A servo tilts a camera tray through a toothed belt, and this part is the large wheel on the tray. The datum is the face of the tray's side cheek, on the tilt axis, measured outward.

- Belt: round-tooth, 3 mm pitch, 6 mm wide, 110 teeth, running at 9 mm from the cheek.
- The servo's pulley has 20 teeth and flanges that guide the belt; the shafts are 68.07 mm apart.
- The pivot's flange lies at 16 mm, with a 5.96 mm spigot reaching back toward the cheek.
- Two M3 screws pass from cheek to pivot, 7.5 mm above and below the axis.
- The wheel must also stay on the pivot when the cheek is taken off. Its M3 threads there lie at 7.5 mm radius, at 30 and 210°, counted anticlockwise from the horizontal as seen from the pivot toward the cheek, with the tray level; screws are 12 mm long.
- Torque: 4.3 N m at most.
- Low mass. 300 a year.

Belt length and shaft distance settle the size: 110 teeth over 68.07 mm with a 20-tooth pulley need 96 teeth here, about 91 mm across. At 4.3 N m the belt pulls 4.3 / 0.0458 = 94 N, spread over many teeth, so acetal is strong enough and light. The wheel is milled in one piece.

The toothed rim is 8 mm wide, 1 mm more than the belt on each side. It has no flanges, since the pulley guides the belt. Six 22 mm holes lighten the disc and leave spokes 5.5 mm wide.

A 24 mm hub fills the 16 mm between cheek and pivot, and its 6 mm bore centres on the spigot. Two screws of its own sit in counterbores 9 mm deep. Their heads are below the cheek's face, and 5 mm of thread enters the pivot. Two plain holes pass the cheek's screws.

The part in CadQuery (millimetres):

```python
"""Tilt wheel. Its axis is z, from the cheek outward; up is y."""

import math
import cadquery as cq

M3_CLEAR = 3.2
COUNTERBORE_D = 6
PIVOT_X = 113
PIVOT_SCREW_Z = 7.5
SPIGOT_D = 6
WHEEL_SCREW_ANGLE = 30
WHEEL_SCREW_SEAT = 9
BELT_PITCH = 3
BELT_LAND = 0.38
WHEEL_TEETH, BELT_CENTRES = 96, 68.07
GROOVE_D, GROOVE_DEPTH = 2, 1.15
WHEEL_R = WHEEL_TEETH * BELT_PITCH / (2 * math.pi)
BELT_X, WHEEL_T, WHEEL_HUB_D, WHEEL_HOLES = 106, 8, 24, (27.5, 22)
TILT_SERVO_Y = -24
TILT_SERVO_Z = math.sqrt(BELT_CENTRES**2 - TILT_SERVO_Y**2)
TRAY_X = -8
TRAY_SIZE = (202, 100)
CHEEK_T = 2
BEND_R = 2
CHEEK_X = TRAY_SIZE[0] / 2 + BEND_R + CHEEK_T
SIDES = (-1, 1)


def polar(radius, angle):
    return radius * math.cos(math.radians(angle)), radius * math.sin(math.radians(angle))


def groove_circle(pitch_r):
    """The radius on which the centres of a pulley's grooves lie."""
    return pitch_r - BELT_LAND - GROOVE_DEPTH + GROOVE_D / 2


BELT_ANGLE = math.degrees(math.atan2(TILT_SERVO_Z, TILT_SERVO_Y))
WHEEL_FROM = TRAY_X + CHEEK_X
WHEEL_L, WHEEL_RIM_FROM = PIVOT_X - WHEEL_FROM, BELT_X - WHEEL_T / 2 - WHEEL_FROM
WHEEL_PHASE = BELT_ANGLE % (360 / WHEEL_TEETH)
WHEEL_SCREW_POINTS = [polar(PIVOT_SCREW_Z, WHEEL_SCREW_ANGLE + a) for a in (0, 180)]
CHEEK_SCREW_POINTS = [(0, s * PIVOT_SCREW_Z) for s in SIDES]


def wheel_blank():
    rim = (
        cq.Workplane("XY")
        .workplane(offset=WHEEL_RIM_FROM)
        .circle(WHEEL_R - BELT_LAND)
        .polarArray(WHEEL_HOLES[0], 0, 360, 6)
        .circle(WHEEL_HOLES[1] / 2)
        .extrude(WHEEL_T)
    )
    return (
        cq.Workplane("XY")
        .circle(WHEEL_HUB_D / 2)
        .extrude(WHEEL_L)
        .union(rim)
        .pushPoints([(0, 0)])
        .circle(SPIGOT_D / 2)
        .cutBlind(WHEEL_L)
        .pushPoints(CHEEK_SCREW_POINTS + WHEEL_SCREW_POINTS)
        .circle(M3_CLEAR / 2)
        .cutBlind(WHEEL_L)
        .pushPoints(WHEEL_SCREW_POINTS)
        .circle(COUNTERBORE_D / 2)
        .cutBlind(WHEEL_SCREW_SEAT)
    )


result = (
    wheel_blank()
    .polarArray(groove_circle(WHEEL_R), WHEEL_PHASE, 360, WHEEL_TEETH)
    .circle(GROOVE_D / 2)
    .cutBlind(WHEEL_L)
)
```
